- Covers the charging socket in the nose of a pool robot, and carries the soft plug that seals it.
- Datum: hinge axis, level, at mid-width.
- The nose is an upright cylinder of 75 mm radius; its face lies 2.7 mm ahead of the axis at the middle.
- Opening: 63.4 mm wide, from 3.7 mm above the axis to 35.4 below, corners about 3 mm. Pocket floor 9.6 mm behind the axis.
- Hinge: a 2 mm pin, 30 mm long, pressed into a lug 20 mm wide in the middle, which is flush with the nose and reaches 2.6 mm below the axis; it is pushed in from one side.
- Socket axis: 25.5 mm below. The plug has a 2.8 mm bore, 4 mm deep, then a 3.4 mm chamber 1.8 mm deep. Its grip keeps the door shut.
- Opens upward by 100°, by fingernail.
- Sun and chlorinated water. 60,000 a year.

The door is part of the robot's face, so it continues the 75 mm curve. ASA keeps its colour in the sun. The leaf is 2 mm thick and 62.6 × 37.8 mm, which leaves 0.4 mm at the sides.

Two ears, 5 mm thick, flank the lug with 0.3 mm of play and turn on the pin in 2.2 mm holes. The nose curves back by 2.7 mm at 20 mm from the middle, so the line of the pin runs out through the leaf there. A small nick on each side lets the pin in, and also the slides that form the holes.

On the back of the leaf, in line with the socket, stands a peg 3 mm thick and 4 mm long, with a tapered head 3.4 mm wide. The plug is pushed over it and stays on without glue. The head stands out by 0.2 mm all round, and rigid ASA can't be stripped from the mould over that. With slides for the pin holes only, the mould would tear the head off, so it also has two lifters behind the leaf, one above the peg and one below. They meet at the peg's middle and each draw off by 1 mm as the door is ejected; the head is free after √(1.7² − 1.5²) = 0.8 mm. The back of the leaf is straight from top to bottom, so they slide along it, and the faint outline that they leave there is hidden while the door is shut. A notch 14 mm wide and 1.2 deep in the lower edge takes a fingernail, far from the hinge, where the pull has most leverage on the plug.

CAD program (build123d, mm):

```python
"""Charge door, drawn in its place on the robot: z is up, -y is ahead, and the origin lies on the floor under the robot's middle.
The hinge axis is at y = -92.6, z = 149.5. The front and rear bands are the upright walls of the robot's nose and tail."""

import functools
import math
from build123d import *

DRAFT = 1.0
PIN_DRAFT = 0.6
PLAY = 0.3
HULL_X = 157.5
HULL_Y = 162
CREST_Z = 160
CAP_FOOT_Z = 96
FRONT_COURSE = [(0, -132.3, 75), (88.4, -34.2, 83), (140, -24.2, 0)]  # corners and radii of the band's wave
REAR_COURSE = [(0, 158, 86), (82, 82.5, 45), (140, 82, 0)]  # the same for the rear band
NOSE_Y = -95.3
BAND_T = 2.2
PIVOT_Y = 24
DOOR_X, DOOR_Z0, DOOR_Z1, DOOR_R = 31.3, 114.5, 152.3, 3
DOOR_AXIS_Y = -92.6
DOOR_AXIS_Z = 149.5
DOOR_LUG_X = 10
DOOR_EAR_X = 20
DOOR_PIN_D = 2
POCKET_Y = -83
SOCKET_Z = 124
NAIL_NOTCH = 1.2
PEG_L = 4
ALONG_X = Plane.YZ  # u = y, v = z, height = x
ALONG_Y = Plane(origin=(0, 0, 0), x_dir=(1, 0, 0), z_dir=(0, -1, 0))  # u = x, v = z, height = -y


def slope(degrees):
    return math.tan(math.radians(degrees))


def outline(corners, grow=0.0, height=0.0):
    """A closed outline through corners (u, v, radius), grown all round."""
    points = [Vector(u, v, height) for u, v, _ in corners]
    hand = math.copysign(1, sum(a.cross(b).Z for a, b in zip(points, points[1:] + points[:1])))
    marks = []
    for k, (point, (_, _, radius)) in enumerate(zip(points, corners)):
        arrive, leave = (point - points[k - 1]).normalized(), (points[(k + 1) % len(points)] - point).normalized()
        turn = math.atan2(arrive.cross(leave).Z, arrive.dot(leave))
        out = (arrive + leave).cross(Vector(0, 0, hand)).normalized()
        point, convex = point + out * (grow / math.cos(turn / 2)), math.copysign(1, turn * hand)
        radius = max(radius + convex * grow, 0.3) if radius else 0
        reach, sag = radius * abs(math.tan(turn / 2)), radius * (1 / math.cos(turn / 2) - 1)
        marks.append((point - arrive * reach, point - out * (convex * sag), point + leave * reach, radius))
    edges = []
    for before, (start, middle, end, radius) in zip(marks[-1:] + marks, marks):
        edges += [Edge.make_line(before[2], start)] + ([Edge.make_three_point_arc(start, middle, end)] if radius else [])
    return Wire(edges)


def rectangle(u, v, width, length, radius=0.0):
    return [(u + a * width / 2, v + b * length / 2, radius) for a, b in ((1, -1), (1, 1), (-1, 1), (-1, -1))]


def prism(corners, root, tip, grow=0.0, draft=DRAFT, on=Plane.XY):
    """An outline raised from height root, where it has its size, to height tip; it narrows by the draft."""
    if not draft:
        return Solid.extrude(Face(on * outline(corners, grow, root)), on.z_dir * (tip - root))
    return Solid.make_loft([on * outline(corners, grow, root), on * outline(corners, grow - abs(tip - root) * slope(draft), tip)], ruled=True)


def post(u, v, d, root, tip, draft=PIN_DRAFT, on=Plane.XY):
    """A boss or core pin of diameter d at its tip, which widens by the draft toward its root."""
    length = abs(tip - root)
    seat = Plane(origin=on.from_local_coords((u, v, root)), z_dir=on.z_dir * math.copysign(1, tip - root))
    return Solid.make_cone(d / 2 + length * slope(draft), d / 2, length, seat) if draft else Solid.make_cylinder(d / 2, length, seat)


def slab(x0, x1, y0, y1, z0, z1):
    return Solid.make_box(abs(x1 - x0), abs(y1 - y0), abs(z1 - z0), Plane((min(x0, x1), min(y0, y1), min(z0, z1))))


def with_mirror(shapes):
    return [*shapes, *(shape.mirror(Plane.YZ) for shape in shapes)]


def course(end):
    """The corners of the front (-1) or rear (1) band, from left to right."""
    half = FRONT_COURSE if end < 0 else REAR_COURSE
    return [(-x, y, r) for x, y, r in half[:0:-1]] + half


@functools.cache
def cap_plan(inset, draft=0.0):
    """All that lies between the two bands."""
    return prism(course(-1) + course(1)[::-1], CREST_Z + 5, CAP_FOOT_Z - 8, -inset, -draft)


@functools.cache
def band_strip(end, inset0, inset1):
    """An upright wall along a band."""
    corners = course(end) + [(HULL_X, PIVOT_Y, 0), (-HULL_X, PIVOT_Y, 0)]
    wall = prism(corners, CAP_FOOT_Z - 8, CREST_Z + 5, -inset0, 0) - prism(corners, CAP_FOOT_Z - 9, CREST_Z + 6, -inset1, 0)
    return wall & slab(-134, 134, PIVOT_Y + end * 30, end * HULL_Y, 0, 2 * CREST_Z)


def door_pin_hole(d, x0, x1):
    return post(DOOR_AXIS_Y, DOOR_AXIS_Z, d, x0, x1, 0, ALONG_X)


leaf = prism(rectangle(0, (DOOR_Z0 + DOOR_Z1) / 2, 2 * DOOR_X, DOOR_Z1 - DOOR_Z0, DOOR_R), -POCKET_Y, HULL_Y, draft=0, on=ALONG_Y)
ears = with_mirror([door_pin_hole(5, DOOR_LUG_X, DOOR_EAR_X) & cap_plan(0.3)])
with BuildPart() as door:
    add(band_strip(-1, 0, BAND_T - 0.2) & leaf)
    add(ears)
    add(slab(-DOOR_LUG_X - PLAY, DOOR_LUG_X + PLAY, -HULL_Y, POCKET_Y, DOOR_AXIS_Z - 3.1, CREST_Z), mode=Mode.SUBTRACT)
    add(door_pin_hole(DOOR_PIN_D + 0.2, -DOOR_X, DOOR_X), mode=Mode.SUBTRACT)
    # the two nicks are drawn out along the pin's way in
    add(with_mirror([slab(DOOR_LUG_X + 2.8, DOOR_X, -HULL_Y, DOOR_AXIS_Y, DOOR_AXIS_Z - 1.3, DOOR_AXIS_Z + 1.3)]), mode=Mode.SUBTRACT)
    # notch for a fingernail, and the barbed peg that carries the socket's plug; two lifters in the mould, above and below it, free its head
    add(prism(rectangle(0, DOOR_Z0, 14, 2 * NAIL_NOTCH, 1), -POCKET_Y, HULL_Y, draft=0, on=ALONG_Y), mode=Mode.SUBTRACT)
    barb = -NOSE_Y - BAND_T - PEG_L
    add([post(0, SOCKET_Z, 3, -NOSE_Y - 1, barb, 0, ALONG_Y), post(0, SOCKET_Z, 2.6, barb, barb - 1.5, 15, ALONG_Y)])

result = door.part
```
